The front ring closes the front of a webcam's barrel and holds everything behind the face. All depths run back from its front rim, in mm.

- Barrel: tube 50 outside, 47.5 bore, starting at 7.5. The ring must sit firmly in it without screws or glue, with its outside flush at the joint.
- Lens surround: a flange 45.0 across, from 2.9 to 4.2, which must rest on the ring. Bosses and pockets behind the flange reach 42.8 across.
- Face plate: 44.6 across, in front of the flange, its highest point at 0.8. The rim should protect it when the camera lies face down.
- Inner frame: 47.2 across, its front at 11.5. Two screws pull it towards the surround, with the ring squeezed between.

People aim the camera by pressing this rim with a finger, about 3 N, and sometimes 10 N. The barrel is anodised aluminium, and the ring should match it in feel and help to shed heat. 100,000 a year.

To match the barrel, the ring is 6063 aluminium, turned from extruded tube and anodised. Every feature is round, so turning makes all of it.

The outside widens from 48 mm at the rim to 50 at the joint. Behind it a 47.58 mm spigot, 4 mm long, presses into the 47.5 mm bore; its last 0.8 mm tapers as a lead-in.

Inside, a 45.4 mm bore takes face and flange. At 4.2 mm deep it steps in to 44 mm. That ledge carries the flange on 0.5 mm, and the 44 mm throat still passes the bosses and pockets. The spigot ends at 11.5 mm, where the frame bears on it, so the screws squeeze a straight metal wall about 1.8 mm thick.

The rim stands 0.8 mm ahead of the face's highest point. It is 1.3 mm thick before its edges are broken by 0.2 mm, which is kind to a finger.

The part in CadQuery (millimetres):

```python
"""Front ring."""

import cadquery as cq

TIGHT = 0.08
BARREL_D = 50
BARREL_BORE = 47.5
RIM_D, RING_L, RING_BORE = 48, 7.5, 45.4
RING_THROAT, SPIGOT_L = 44, 4
FACE_AT = 2.9
FLANGE_T = 1.3
FRAME_AT = RING_L + SPIGOT_L


def ring_outside():
    """From the front rim to the spigot's lead-in."""
    spigot = (BARREL_BORE + TIGHT) / 2
    return [(RIM_D / 2 - 0.2, 0), (RIM_D / 2, 0.2), (BARREL_D / 2, RING_L), (spigot, RING_L), (spigot, FRAME_AT - 0.8), (spigot - 0.3, FRAME_AT)]


def ring_inside():
    ledge = FACE_AT + FLANGE_T
    return [(RING_BORE / 2 + 0.2, 0), (RING_BORE / 2, 0.2), (RING_BORE / 2, ledge), (RING_THROAT / 2, ledge), (RING_THROAT / 2, FRAME_AT)]


result = (
    cq.Workplane("XZ")
    .polyline(ring_outside() + ring_inside()[::-1])
    .close()
    .revolve(360, (0, 0, 0), (0, 1, 0))
)
```
